Design the backing for a robot's side lights, which also closes the 138 mm gap between its upper and lower side skins. Take the light's centre as datum, x forward and z up. The frame's side and both skins are flush on the outside. The frame offers M6 threads at (260, 45), (300, 45), (−272, 31) and (−300, 31), and the lower skin M4 threads at x −180, 60 and 180, z −65. An acrylic panel stands 22 mm off the frame side on M4 screws at x 0 and ±236, z ±49, and at (±350, 0). A round-ended rim, 902 × 202 mm, surrounds it and rests on your piece. Round LED boards sit at x ±350, on M3 screws 44 mm above and below centre. A cable enters at x 130. Left and right sides together need 40 a year.

Everything here mounts on one plane, so the carrier is a flat 2 mm sheet of aluminium 5052, cut by laser with no bends. Its outline is the rim's own, 902 × 202 mm with round ends. The rim rests on it all round, and it overlaps both skins across the 138 mm gap.

Pressed-in standoffs do the spacing. Eight 7.1 mm holes take the M4 ones for the panel, and four 4.2 mm holes the M3 ones for the LED boards. All the lights but the round boards can be built up on the bench, and no loose nuts end up behind the sheet.

Four M6 screws put the weight and any knocks into the frame. Three M4 screws hold the lower skin against the sheet. The cable hole is 16 mm, for a rubber grommet.

The frame's holes have the same x and z on both sides, so one blank serves left and right; only the face that takes the standoffs changes.

CAD program (OpenSCAD, mm):

```openscad
// Side carrier, lying flat: the origin is the light's centre, x is forward, y is the brief's z, and the thickness runs along z.

$fn = 96;

base_z = 152;
belly_screw_z = 87;
belly_screws_x = [-180, 60, 180];
petal_x = 350;
rim_r = 101;
carrier_t = 2;
panel_screws = [for (x = [-236, 0, 236], y = [-49, 49]) [x, y]];
petals = [[-petal_x, 0], [petal_x, 0]];
petal_board_holes = [[0, -44], [0, 44]];
// the frame's M6 threads: x, and height above the floor, as are base_z (the light's centre) and belly_screw_z
bridge_screws_front = [[260, 197], [300, 197]];
bridge_screws_rear = [[-300, 183], [-272, 183]];
carrier_way = 130;
carrier_hole = 16;

eps = 0.01;

function moved(points, by) = [for (p = points) p + by];

module bore(d, low, high, at = [[0, 0]]) {
    for (p = at)
        translate([p[0], p[1], low - eps])
            cylinder(d = d, h = high - low + 2 * eps);
}

board_standoffs = [for (at = petals) each moved(petal_board_holes, at)];

difference() {
    linear_extrude(carrier_t)
        hull()
            for (p = petals)
                translate(p)
                    circle(rim_r, $fn = 256);

    bore(7.1, 0, carrier_t, concat(panel_screws, petals));
    bore(4.2, 0, carrier_t, board_standoffs);
    bore(6.6, 0, carrier_t, moved(concat(bridge_screws_front, bridge_screws_rear), [0, -base_z]));
    bore(4.5, 0, carrier_t, [for (x = belly_screws_x) [x, belly_screw_z - base_z]]);
    bore(carrier_hole, 0, carrier_t, [[carrier_way, 0]]);
}
```
